One driven axle per robot, 200,000 a year. It carries two wheels and a bevel pinion, and turns at 125 rpm in a plastic carrier. Measure everything from the middle between the wheels.

- Wheels: hubs 11 mm long, centred at ±17.3, bore 2.5 narrowing to 2.44. Both must drive.
- Pinion: hub from 2 to 9.6 on one side, bore 3.34. Its distance from the middle sets the tooth mesh, so it needs a positive stop.
- Carrier: split plain bearings, 3.2 mm bore, from 9.8 to 11.5 on each side. The wheels must not rub on it.

The motor can stall with 110 mN m at the axle, and one wheel may have to take all of it. Each wheel carries 1.4 N; allow 10 N upward for knocks. Floor dust and some damp get in.

Three plastic hubs must grip, each at an exact place, and none may scrape over another's knurl. That makes it a stepped shaft, 45.6 mm long, headed from 3 mm steel wire, with rolled knurls and nickel plating against the damp.

The wheel seats are 2.5 mm and end in shoulders at ±11.8, so the hubs stop 0.3 mm from the carrier. The journals are 3.0 mm in the 3.2 mm bearings. The pinion's seat is 3.4 mm: its bore slides freely over the wheel seat and the journal, then presses home against a 4.5 mm collar that lies between 1 and 2 mm from the middle.

The wheel seats are the weakest section. The stall torque gives 16 × 110 / (π × 2.5³) = 36 MPa of shear. A 10 N knock, 5.5 mm from the shoulder, bends it with 55 / 1.53 = 36 MPa. Both are small for this steel, so the bores settle the sizes.

CAD program (CadQuery, mm):

```python
"""Axle."""

import cadquery as cq

HUB_L = 11
SHAFT = 3
SEAT, COLLAR_D, COLLAR_H = 2.5, 4.5, 1  # the shaft is stepped: each hub stops on a shoulder, and no bore scrapes over a knurl that isn't its own
TRACK = 34.6
PINION_SEAT, PINION_FOOT, PINION_BACK = 3.4, 2, 9.6  # from the middle of the axle


def shaft_profile(foot, *steps):
    """The half section of a shaft that starts at the height foot; each step is a diameter and the height where it ends."""
    points = []
    for d, end in steps:
        points, foot = [*points, (d / 2, foot), (d / 2, end)], end
    (r0, z0), *middle, (r1, z1) = points
    return [(0, z0), (r0 - 0.3, z0), (r0, z0 + 0.3), *middle, (r1, z1 - 0.3), (r1 - 0.3, z1), (0, z1)]


AXLE = (-(TRACK + HUB_L) / 2, (SEAT, -(TRACK - HUB_L) / 2), (SHAFT, PINION_FOOT - COLLAR_H), (COLLAR_D, PINION_FOOT), (PINION_SEAT, PINION_BACK),
        (SHAFT, (TRACK - HUB_L) / 2), (SEAT, (TRACK + HUB_L) / 2))

shaft = cq.Workplane("XZ").polyline(shaft_profile(*AXLE)).close().revolve(360, (0, 0, 0), (0, 1, 0))

result = shaft
```
